- Keeps a lifting carriage level. It swings with a lever of the same length, so its two pivots must be 220 mm apart, as exactly as the lever's.
- Each pivot is a sealed 6005 ball bearing, 25 × 47 × 12 mm. Their outer faces lie in one plane, flush with the link's outer side, and the bearings go in from there. At the fixed pivot a spacer 38.1 mm across reaches through the link to the inner ring, from the inner side.
- Datum: that outer plane. Outside it lie a fixed plate at 4.1 mm, the edge of that plate's sheet cover at 2.1 mm and, on the carriage's pivot, a 50 mm cap at 2 mm. The carriage's side lies 19.2 mm inside it.
- Load along the link: 2.6 kN pull or 1.5 kN push, swinging through about 70 degrees.
- Two in each machine, 300 a year. Dusty hall.

Between the neighbours there is room for a plain flat link, so I cut it by laser from 15.88 mm S355 plate and bore both seats in one set-up. That holds the 220 mm centre distance, which decides whether the carriage stays level.

The plate's thickness follows from the bearing: a seat 12 mm deep leaves a 3.9 mm lip behind the outer ring, opened to 41 mm so that the inner ring and the 38.1 mm spacer run free. The seat is 46.98 mm for a light press fit, with a 0.5 mm lead-in at its mouth. The inner face stays 3.3 mm clear of the carriage.

Round ends of 32 mm radius leave 8.5 mm of steel round each bearing. The section through a seat is about 290 mm², so 2.6 kN is 9 MPa. Stiffness round the bearing sets the width, not strength. The seats are masked when the link is painted.

The part in build123d (millimetres):

```python
"""Guide link. Its inner face lies at z = 0, and the outer plane, the datum, at z = T16."""

import math
from build123d import *

T16 = 15.88
LINK_L = 220
BALL_BEARINGS = {"6004": (20, 42, 12, 27), "6005": (25, 47, 12, 32), "6204": (20, 47, 14, 28.6)}  # bore, outside, width, inner ring
BEARING_W = 12
GRIP = 0.02
LINK_EYE = 32
DOWN = (Align.CENTER, Align.CENTER, Align.MAX)


def sin(degrees):
    return math.sin(math.radians(degrees))


def cos(degrees):
    return math.cos(math.radians(degrees))


def hull(*circles):
    """The outline drawn taut round circles (x, y, radius), given anticlockwise; a radius of 0 is a corner."""
    turns = [math.degrees(math.atan2(b[1] - a[1], b[0] - a[0]) - math.acos((a[2] - b[2]) / math.dist(a[:2], b[:2])))
             for a, b in zip(circles, circles[1:] + circles[:1])]
    rim = lambda c, turn: (c[0] + c[2] * cos(turn), c[1] + c[2] * sin(turn))
    edges = []
    for k, circle in enumerate(circles):
        sweep = (turns[k] - turns[k - 1]) % 360
        if circle[2]:
            edges.append(Edge.make_three_point_arc(*(rim(circle, turns[k - 1] + sweep * f) for f in (0, 0.5, 1))))
        edges.append(Edge.make_line(rim(circle, turns[k]), rim(circles[(k + 1) % len(circles)], turns[k])))
    return Face(Wire(edges))


def holes(d, places, depth=None):
    """Plain holes: right through, or down from each place."""
    with Locations(*places):
        if depth:
            Cylinder(d / 2, depth, align=DOWN, mode=Mode.SUBTRACT)
        else:
            Hole(d / 2)


def bearing_seat(bearing, x):
    """A seat from the outer face of a link, with a lip under it."""
    d = BALL_BEARINGS[bearing][1]
    holes(d - 6, [(x, 0)])
    holes(d - GRIP, [(x, 0, T16)], BEARING_W)
    with Locations((x, 0, T16)):
        Cone((d - GRIP) / 2, (d - GRIP) / 2 + 0.5, 0.5, align=DOWN, mode=Mode.SUBTRACT)


with BuildPart() as link:
    extrude(hull((0, 0, LINK_EYE), (LINK_L, 0, LINK_EYE)), T16)
    bearing_seat("6005", 0)
    bearing_seat("6005", LINK_L)

result = link.part
```
